Needed: the body of a robot wrist, 400 a year. It swings on pitch axis Y and carries the tool's drive on axis X. Sizes are in mm from where they cross.

- Pitch reducer: ring 80 × 11, back at y +25, eight M3 on 73; a boss 22 across stands 4 behind it.
- Tool reducer: ring 70 × 15, back at x +50, eight M3 on 63; its input shaft comes out of the back.
- Gear cartridge: pilot 25, entering from −Y; collar on y −39, four M3 on 31.
- Two mitre gears, about 22 across with mounting distance 20, mesh at the crossing and need grease kept in.
- The fork's cheeks stand at y ±41 and its back wall 59 from the pitch axis. Beyond x 45, stay within radius 46.
- A 3 mm blade sets zero at both joints.
- Peak torques are 23 N m in pitch and 18 N m at the tool.
- Damp wiping; food nearby.

Two reducer seats at right angles have to meet round a closed gear room. One A356 sand casting, with the room cored inside, keeps them in a single stiff piece. It is milled from the front and from both sides.

The body is 78 mm wide, which leaves 2 mm to each cheek, and its round is 43 mm in radius. The pitch seat is an 80 mm bore 14 mm deep and the tool seat a 70 mm bore 22 mm deep, so both rings are sunk and located by their rims. Their M3 threads have 6 mm of full depth.

A 26 mm bore clears the boss behind the pitch reducer, and a 24 mm way lets the tool reducer's input and its gear into the room. The cartridge closes the third side in a 25 mm bore.

Two M5 threaded ways reach the gear room at right angles to each other. Grease goes in through one while the other lets air out. A bevelled slot is cast round the wall of the gear room. Narrow notches take the setting blades.

CAD program (build123d, mm):

```python
"""Wrist body."""

import math
from collections import namedtuple
from functools import cache
from build123d import *

PX, NX, PY, NY, PZ, NZ = (1, 0, 0), (-1, 0, 0), (0, 1, 0), (0, -1, 0), (0, 0, 1), (0, 0, -1)
CUT = Mode.SUBTRACT


def polar(radius, angle, centre=(0, 0)):
    return (centre[0] + radius * math.cos(math.radians(angle)), centre[1] + radius * math.sin(math.radians(angle)))


def bolt_circle(d, count, centre=(0, 0)):
    return [polar(d / 2, (k + 0.5) * 360 / count, centre) for k in range(count)]


def box_of(u0, u1, v0, v1, r=0):
    """The corner circles (u, v, radius) of a rounded rectangle."""
    return [(u1 - r, v1 - r, r), (u0 + r, v1 - r, r), (u0 + r, v0 + r, r), (u1 - r, v0 + r, r)]


def on_x(spots, x):
    return [(x, y, z) for y, z in spots]


def on_y(spots, y):
    return [(x, y, z) for x, z in spots]


def on_z(spots, z):
    return [(x, y, z) for x, y in spots]


ELBOW_RISE = 45
FOREARM = 550
HAND = 85
STOCK = 2
LEAD_IN = 0.5
PITCH = {3: 0.5, 4: 0.7, 5: 0.8, 6: 1.0, 8: 1.25}
RUN_OUT, DRILL_POINT = 3, 140  # pitches drilled below a thread; degrees
Reducer = namedtuple("Reducer", "size ratio d ring hub proud ring_circle ring_count ring_screw hub_circle hub_count hub_screw thread pin shaft front bore grams")
REDUCER = {
    "waist": Reducer("32 hollow", 100, 142, 27, 112, 12, 132, 12, 5, 100, 12, 5, 10, 4, ((40, 27),), True, 32, (1400, 1050, 900)),
    "shoulder": Reducer("40 flat cup", 100, 126, 50, 100, 2, 116, 12, 5, 76, 12, 6, 15, 4, (), True, 32, (1750, 1450, 340)),
    "elbow": Reducer("25 cup", 80, 98, 17, 76, 17, 89, 12, 4, 50, 8, 5, 10, 4, ((18, 7), (14, 16)), False, 0, (450, 780, 160)),
    "roll": Reducer("17 hollow", 50, 80, 17, 62, 10, 73, 8, 3, 54, 8, 3, 9, 3, ((28, 15), (25, 18)), True, 19, (290, 240, 180)),
    "pitch": Reducer("17 flat", 50, 80, 11, 62, 5, 73, 8, 3, 54, 8, 3, 6.5, 3, ((24, 0),), True, 0, (210, 155, 120)),
    "flange": Reducer("14", 50, 70, 15, 54, 8, 63, 8, 3, 47, 8, 3, 6.5, 3, ((12, 30), (6, 12)), False, 0, (190, 190, 95)),
}
PLUG = (5, 4)  # the set screw that shuts a grease way: thread and length
FOOT_THICK = 13
DRUM = [(100, FOOT_THICK + 5), (106, 163), (106, 187)]  # radius and height
NOTCH = 3
TURRET = [(121, 183), (121, 202), (116, 208), (103, 229), (86, 256), (66, 262)]  # radius and height
NOSE = 139
NECK_FRONT = 302.5
FORK_BACK = 303.5
FORK_FACE = 50
WRIST_R, WRIST_FACE, PITCH_SEAT, FLANGE_SEAT = 43, 39, 25, 50
WRIST_RING = [(36, 10), (38.5, 44), (44, 50), (44, 58), (43, 59), (43, 62), (44, 63), (44, 70), (42, 74)]  # radius and x
WINDOW_SIDES, WINDOW_BEVEL, WINDOW_BEVEL_END = (-20, 14), 3, 26
WRIST_END, WRIST_WINDOW = 72, box_of(-64, 38, *WINDOW_SIDES, 12)
WRIST_HUB = [(-10, -10, 33), (46, -10, 6), (46, 11.5, 6), (0, 29.5, -12), (-24, 16, 13)]  # the throat ends on the wall round the mitre gears
GEAR_ROOM, GEAR_ROOM_SIDES, GEAR_WAY, GEAR_BORE = [(-9, -7, 20), (27, -4, 17)], (-17, 14), 24, 26
SLEEVE = 25
SLEEVE_CIRCLE = 31
SLEEVE_SCREWS = bolt_circle(SLEEVE_CIRCLE, 4)
GREASE_WAYS, GREASE_DEPTH = [((0, -3, -WRIST_R), NZ), ((-WRIST_R, -3, -3), NX)], 18
FLANGE_STEP = 6


def frame(origin, z, x=None):
    return Location(Plane(origin=origin, z_dir=z, x_dir=x or (PY if abs(z[0]) > 0.9 else PX)))


NOTCHES = {
    "base": (PZ, 10, on_z([(110, 0), (105.5, 0)], DRUM[2][1] - 10)), "nose": (NZ, 3, on_z([(NOSE + 4, 0), (106, 0)], TURRET[0][1] + 3)),
    "neck": (PX, 6, on_x([(0, ELBOW_RISE - 55), (0, ELBOW_RISE - 49.5)], NECK_FRONT - 6)), "collar": (NX, 6, on_x([(0, -57), (0, -49.5)], FORK_BACK + 6)),
    "tine": (NY, 11, on_y([(FOREARM, -47), (FOREARM, -41.5)], 11 - FORK_FACE)), "wrist side": (NY, 9, on_y([(0, -44), (0, -37.5)], 9 - WRIST_FACE)),
    "wrist end": (PX, 2, on_x([(0, -48), (0, -32)], WRIST_END - 2)), "flange": (PZ, 1.5, on_z([(-38, 0), (-30, 0)], HAND - FLANGE_STEP - 1.5)),
}


def runs(circles, grow=0):
    """The straight runs of a line wrapped anticlockwise round circles (u, v, radius); a negative radius is a hollow."""
    out = []
    for (u0, v0, r0), (u1, v1, r1) in zip(circles, circles[1:] + circles[:1]):
        r0, r1 = (r + grow if r else 0 for r in (r0, r1))
        angle = math.degrees(math.atan2(v1 - v0, u1 - u0) - math.acos((r0 - r1) / math.hypot(u1 - u0, v1 - v0)))
        out.append((polar(r0, angle, (u0, v0)), polar(r1, angle, (u1, v1)), angle, (u1, v1, r1)))
    return out


def outline(circles, grow=0):
    """The face inside that line."""
    with BuildSketch() as sketch:
        if len(circles) == 1:
            with Locations(circles[0][:2]):
                Circle(circles[0][2] + grow)
        else:
            path = runs(circles, grow)
            with BuildLine():
                for (start, end, angle, (u, v, r)), (onward, _, turned_to, _) in zip(path, path[1:] + path[:1]):
                    Line(start, end)
                    if r:
                        sweep = (turned_to - angle) % 360 - (360 if r < 0 else 0)
                        ThreePointArc(end, polar(r, angle + sweep / 2, (u, v)), onward)
            make_face()
    return sketch.face()


def slab(circles, y0, y1, grow=0, taper=0, edge=0):
    """An outline in X and Z, drawn out from y0 to y1, its far edge rounded."""
    with BuildPart() as part:
        extrude(Plane.XZ * outline(circles, grow), abs(y1 - y0), taper=taper)
        if edge:
            fillet(part.faces().sort_by(Axis.Y)[0].edges(), edge)
        if y1 > y0:
            mirror(about=Plane.XZ, mode=Mode.REPLACE)
    return part.solid().translate((0, y0, 0))


def upright(circles, z0, z1, grow=0):
    return Solid.extrude(Plane.XY.offset(z0) * outline(circles, grow), (0, 0, z1 - z0))


def lengthwise(circles, x0, x1, grow=0):
    return Solid.extrude(Plane.YZ.offset(x0) * outline(circles, grow), (x1 - x0, 0, 0))


def turned(profile, at=Location()):
    """A profile of (radius, height) revolved about the Z of a frame."""
    with BuildPart() as part:
        with BuildSketch(Plane.XZ):
            with BuildLine():
                Polyline(*profile, close=True)
            make_face()
        revolve(axis=Axis.Z)
    return part.solid().moved(at)


def filled(profile):
    return [(0, profile[0][1]), *profile, (0, profile[-1][1])]


def rod(at, way, d, length):
    return Solid.make_cylinder(d / 2, length, Plane(origin=at, z_dir=way))


def sink(points, way, profile):
    """Cuts a revolved profile in at each point; way points out of the metal."""
    tool = turned(filled(profile))
    add([tool.moved(frame(point, way)) for point in points], mode=CUT)


def drill(points, way, d, depth, above=1):
    sink(points, way, [(d / 2, above), (d / 2, -depth)])


def bore(point, way, d, depth, mouth=0, above=3):
    """A seat whose floor lies at the point, with a lead-in where it leaves the metal."""
    sink([point], way, [(d / 2 + LEAD_IN, depth + above), (d / 2 + LEAD_IN, depth), (d / 2, depth - LEAD_IN), (d / 2, -mouth)])


def tap(points, way, size, depth, through=False):
    core, floor = (size - PITCH[size]) / 2, depth + RUN_OUT * PITCH[size]
    point = [(core, -depth), (core, -floor), (0.01, -floor - core / math.tan(math.radians(DRILL_POINT / 2)))]
    sink(points, way, [(size / 2, 0.5), (size / 2, -depth)] + ([] if through else point))


def face_off(point, way):
    """Takes away all that stands beyond a plane."""
    add(rod(point, way, 1600, 400), mode=CUT)


def zero_notch(name):
    way, depth, (start, end) = NOTCHES[name]
    slot = [(0, 0, NOTCH / 2), (math.dist(start, end), 0, NOTCH / 2)]
    add(upright(slot, 0, depth + STOCK + 1).moved(frame(start, way, Vector(end) - Vector(start))), mode=CUT)


def ring_spots(axis, centre=(0, 0)):
    return bolt_circle(REDUCER[axis].ring_circle, REDUCER[axis].ring_count, centre)


def end_print(x, way, circles=box_of(-58, 58, -58, 104, 20)):
    """The core print that forms an end face."""
    return lengthwise(circles, x + way * STOCK, x + way * 20)


@cache
def wrist_skin():
    with BuildPart() as skin:
        side = WRIST_FACE + STOCK
        add(turned(filled([(WRIST_R - 11, -side), (WRIST_R - 4, -32), (WRIST_R - 0.5, -22), (WRIST_R, 0), (WRIST_R - 0.9, side)]), frame((0, 0, 0), PY)))
        add(turned(filled(WRIST_RING), frame((0, 0, 0), PX)))
    return skin.part


@cache
def wrist_room():
    with BuildPart() as window:
        add(upright(WRIST_WINDOW, 2, WRIST_R + 14))
        (near, far), low, high = WINDOW_SIDES, WRIST_R - WINDOW_BEVEL - 1.5, WINDOW_BEVEL + 1
        bevel = turned([(low, near + 1), (WRIST_R + 0.5, near - high), (WRIST_R + 0.5, far + high), (low, far - 1)], frame((0, 0, 0), PY))
        add(bevel & upright(box_of(-2 * WRIST_R, WINDOW_BEVEL_END, -WRIST_FACE, WRIST_FACE), 2, WRIST_R + 1))
        add(slab(WRIST_HUB, -30, 30), mode=CUT)
    with BuildPart() as room:
        add(window.part)
        add(rod((FLANGE_SEAT + STOCK, 0, 0), PX, REDUCER["flange"].d - 2 * STOCK, 30))
        add(end_print(WRIST_END, 1, [(0, 0, 46)]))
        add(rod((0, PITCH_SEAT + STOCK, 0), PY, REDUCER["pitch"].d - 3 * STOCK, 30))
        add([slab(GEAR_ROOM, *GEAR_ROOM_SIDES), slab(GEAR_ROOM[:1], 0, PITCH_SEAT + 5), rod((GEAR_ROOM[1][0], 0, 0), PX, GEAR_WAY - 2 * STOCK, 30)])
    return room.part


pitch, flange = REDUCER["pitch"], REDUCER["flange"]
with BuildPart() as wrist:
    add(wrist_skin())
    add(wrist_room(), mode=CUT)
    face_off((WRIST_END, 0, 0), PX)
    drill([(0, WRIST_FACE, 0)], PY, 2 * WRIST_R + 3, 0, above=8)
    drill([(0, -WRIST_FACE, 0)], NY, 2 * WRIST_R + 3, 0, above=8)
    bore((0, PITCH_SEAT, 0), PY, pitch.d, WRIST_FACE - PITCH_SEAT)
    tap(on_y(ring_spots("pitch"), PITCH_SEAT), PY, pitch.ring_screw, 6)
    bore((FLANGE_SEAT, 0, 0), PX, flange.d, WRIST_END - FLANGE_SEAT)
    tap(on_x(ring_spots("flange"), FLANGE_SEAT), PX, flange.ring_screw, 6)
    drill([(FLANGE_SEAT, 0, 0)], PX, GEAR_WAY, FLANGE_SEAT - GEAR_ROOM[1][0])
    bore((0, GEAR_ROOM_SIDES[0] + 1, 0), NY, SLEEVE, WRIST_FACE + GEAR_ROOM_SIDES[0] + 1)
    drill([(0, PITCH_SEAT, 0)], PY, GEAR_BORE, PITCH_SEAT - GEAR_ROOM_SIDES[0])
    tap(on_y(SLEEVE_SCREWS, -WRIST_FACE), NY, 3, 7.5)
    for point, way in GREASE_WAYS:
        tap([point], way, PLUG[0], GREASE_DEPTH, through=True)
    zero_notch("wrist side")
    zero_notch("wrist end")

result = wrist.part
```
